- Joins both legs of a toy robot to its pelvis.
- Datum: the hip axis, which runs across, at the robot's middle.
- Legs: each has a hexagon neck, 10.2 mm across flats at 17.1 mm from the middle, tapering 0.5 degrees a side and ending at 3 mm. One corner points backward and 33.7 degrees down. A groove 2.64 mm wide, down to 4.38 mm radius, is centred at 6.2 mm.
- A friction ring needs 1.6 mm between this part and the thigh's face at 18.7 mm.
- Pelvis shells close from front and back. They have round seats of 15.8 mm and pockets 8.2 to 14.95 mm from the middle, reaching 19.9 mm to front and back. The pockets are 2.64 mm high at 13 mm, and widen toward the seam.
- A screw boss, 7.4 mm thick, crosses front to back 10 mm below the axis.
- Two leads from each neck's bore, 6 mm at its end, must get up into the torso, with the plug on their ends, which passes a 5.4 mm bore.
- Load: 8 N m on either neck, twisting or bending.
- 200,000 a year.

8 N m is a lot for a part this small. If four wing halves share the twist, centred at 10.3 mm radius, each takes 194 N. At a root 6.2 mm wide and 2.6 mm thick that makes 194 × 2.65 / 7 = 73 MPa. ABS would break, so the block is moulded in glass-filled nylon.

- **Sleeve:** 15.6 mm in diameter and 34.2 mm long, which leaves the ring its 1.6 mm. Near the mouths, 1.9 mm of wall remains at the hexagon's corners.
- **Sockets:** 0.03 mm tight on each flat, so the necks are pressed in without play. Each needs a slide in the mould.
- **Retention:** two upright 2.6 × 14 screws pass through the necks' grooves, so a leg can't pull out.
- **Window:** 6 × 6 mm in the top, for the leads.
- **Underside:** a shallow hollow clears the pelvis's screw boss.

The mould parts through the wings.

The model, in build123d:

```python
"""Hip block. A sleeve across the pelvis that takes both legs' hexagon necks. Its wings pass their torque to the shells, and the motors' leads leave by its window."""

import math
from build123d import *

LEAD_IN = 0.35  # chamfer on spigots and on the mouths of holes
DRAFT = 1  # degrees
PIN_DRAFT = 0.5
SKIRT = 3  # how far below w = 0 a prism starts unless told; none here does
CLEAR = 45  # a w that lies above every shell
PILOT_D, POST_D = 2.1, 5.2
SCREW_HOLE_D = 2.9
WELL_D = 5.2
WELL_BOSS_D = 7.4
RING_AXIAL = 1.6
PELVIS_HALF = 16.8
HIP = (0, 122.7)  # y, z
HIP_GAP = 1.9  # between pelvis and thigh
CROTCH_SCREW = (0, 112.7)
CRANK = (7.5, -5)  # y (to the back) and z of the way in which a corner of each neck points
NECK_AF = 10.2
NECK_END = 3
HIP_BLOCK_D, HIP_BLOCK_HALF, HIP_WINDOW = 15.6, PELVIS_HALF + HIP_GAP - RING_AXIAL, 3
HIP_WING, HIP_WING_REACH, HIP_WING_T = (8.6, 14.8), 13, 2.6
HIP_SCREW, HIP_SCREW_L, HIP_SCREW_SEAT, HIP_THREAD = (6.2, -5.7), 14, 5.2, -3.6  # its shank lies in a groove round the leg's neck


def tan(degrees):
    return math.tan(math.radians(degrees))


def polar(centre, radius, degrees):
    return centre[0] + radius * math.cos(math.radians(degrees)), centre[1] + radius * math.sin(math.radians(degrees))


def flipped(outline):
    return [(-u, *rest) for u, *rest in reversed(outline)]


def both(half):
    """A whole outline from its half at u >= 0."""
    return [*half, *(p for p in flipped(half) if p[0])]


def rect(u0, u1, v0, v1, r=0):
    return [(u0, v0, r), (u1, v0, r), (u1, v1, r), (u0, v1, r)]


def corners(outline):
    """Each corner (u, v[, radius]) with the directions in which the outline reaches and leaves it."""
    points = [Vector(p[0], p[1]) for p in outline]
    for k, p in enumerate(points):
        yield p, (p - points[k - 1]).normalized(), (points[(k + 1) % len(points)] - p).normalized(), outline[k][2] if len(outline[k]) > 2 else 0


def inset(outline, d):
    """The outline with every side moved in by d."""
    hand = math.copysign(1, sum(a[0] * b[1] - a[1] * b[0] for a, b in zip(outline, outline[1:] + outline[:1])))
    moved = []
    for p, a, b, r in corners(outline):
        q = p + Vector(-a.Y - b.Y, a.X + b.X) * (hand * d / (1 + a.dot(b)))
        moved.append((q.X, q.Y, r and max(r - d * math.copysign(1, hand * a.cross(b).Z), 0.2)))
    return moved


def contour(outline, w=0):
    bends, up = [], Vector(0, 0, w)
    for p, a, b, r in corners(outline):
        half = math.radians(a.get_angle(b)) / 2
        bends.append([p - a * r * math.tan(half), p + (b - a).normalized() * r * (1 / math.cos(half) - 1), p + b * r * math.tan(half)] if r else [p])
    edges = []
    for bend, following in zip(bends, bends[1:] + bends[:1]):
        if len(bend) > 1:
            edges.append(Edge.make_three_point_arc(*(p + up for p in bend)))
        edges.append(Edge.make_line(bend[-1] + up, following[0] + up))
    return Wire(edges)


def tiers(*levels):
    """A faceted solid through (w, outline) levels."""
    return Solid.make_loft([contour(outline, w) for w, outline in levels], ruled=True)


def prism(outline, top=CLEAR, bevel=0, at=0, base=-SKIRT, draft=DRAFT):
    """A drafted extrusion that has its true outline at w = at."""
    levels = [(w, inset(outline, (w - at) * tan(draft))) for w in (base, top - bevel)]
    return tiers(*levels, (top, inset(levels[1][1], bevel))) if bevel else tiers(*levels)


def pit(outline, floor, top=CLEAR, draft=DRAFT):
    """A recess or a rib that widens upward from its outline at the floor."""
    return prism(outline, top, at=floor, base=floor, draft=-draft)


def rod(at, d, start, end, draft=PIN_DRAFT):
    """A round pin of diameter d at w = start, which narrows by draft toward w = end."""
    plane, length = Plane((*at, start), x_dir=(0.6, 0.8, 0), z_dir=(0, 0, end - start)), abs(end - start)
    return Solid.make_cone(d / 2, d / 2 - length * tan(draft), length, plane) if draft else Solid.make_cylinder(d / 2, length, plane)


def spun(profile, at=(0, 0)):
    """A profile of (radius, w) revolved about an upright axis."""
    return Pos(*at) * Solid.revolve(Face(Plane.XZ * contour(profile)), 360, Axis.Z)


def lying(profile):
    """A profile of (u, radius) revolved about the u axis, in the seam's plane."""
    return Solid.revolve(Face(Rot(X=-90) * contour(profile)), 360, Axis.X)


def across(profile, reach=60):
    """A profile of (v, w) run along u."""
    return Solid.extrude(Face(Plane.YZ.offset(-reach) * contour(profile)), (2 * reach, 0, 0))


def join(*solids):
    add(solids, clean=False)


def cut(*solids):
    add(solids, mode=Mode.SUBTRACT, clean=False)


def crank_turn():
    return math.degrees(math.atan2(CRANK[1], CRANK[0]))


def hip_neck(grow=0):
    """The hexagon that a leg's neck and its socket share, along u, with a corner toward +y until the socket is turned. It tapers to its end."""
    section = lambda u: Plane.YZ.offset(u) * contour([polar((0, 0), (NECK_AF / 2 + grow + (u - HIP_BLOCK_HALF) * tan(PIN_DRAFT)) / math.cos(math.pi / 6), turn) for turn in range(0, 360, 60)])
    return Solid.make_loft([section(NECK_END - 0.5), section(HIP_BLOCK_HALF + 0.5)], ruled=True)


def hip_socket():
    r = NECK_AF / 2
    return Rot(X=crank_turn()) * hip_neck(-0.03).fuse(lying([(HIP_BLOCK_HALF - 0.5, 0), (HIP_BLOCK_HALF - 0.5, r - 0.2), (HIP_BLOCK_HALF + 0.5, r + 0.8), (HIP_BLOCK_HALF + 0.5, 0)]))


def hip_window():
    return pit(rect(-HIP_WINDOW, HIP_WINDOW, -HIP_WINDOW, HIP_WINDOW, 0.5), 1.2 - NECK_AF / 2, HIP_BLOCK_D / 2 + 1)


def hip_screws():
    return [(side * HIP_SCREW[0], HIP_SCREW[1]) for side in (1, -1)]


def hip_screw_holes():
    clear, pilot, end = SCREW_HOLE_D / 2 - 0.05, PILOT_D / 2, HIP_SCREW_SEAT - HIP_SCREW_L
    return [spun([(0, end), (pilot - 0.05, end), (pilot + 0.01, HIP_THREAD), (clear, HIP_THREAD + LEAD_IN), (clear + 0.08, HIP_SCREW_SEAT + 0.5), (0, HIP_SCREW_SEAT + 0.5)], at) for at in hip_screws()]


r, half, thick = HIP_BLOCK_D / 2, HIP_BLOCK_HALF, HIP_WING_T / 2
socket = hip_socket()
sockets = socket, socket.mirror(Plane.YZ)
with BuildPart() as block:
    join(lying(both([(half, 0), (half - 0.05, r)])))
    wing = both([(HIP_WING_REACH - 1, -thick), (HIP_WING_REACH, 0.4 - thick), (HIP_WING_REACH, thick - 0.4), (HIP_WING_REACH - 1, thick)])
    join(*(Pos(side * (HIP_WING[0] + HIP_WING[1]) / 2) * across(wing, (HIP_WING[1] - HIP_WING[0]) / 2) for side in (1, -1)))
    for at in hip_screws():
        join(rod(at, POST_D + 0.2, HIP_SCREW_SEAT, 0, -DRAFT), rod(at, POST_D + 0.1, HIP_SCREW_SEAT - HIP_SCREW_L, 0, -DRAFT))
        cut(rod(at, WELL_D, HIP_SCREW_SEAT, r + 1, -DRAFT))
    cut(*hip_screw_holes())
    cut(*sockets, hip_window())
    cut(Pos(0, 0, CROTCH_SCREW[1] - HIP[1]) * Rot(X=90) * rod((0, 0), WELL_BOSS_D + 0.6, -r, r, 0))

result = block.part
```
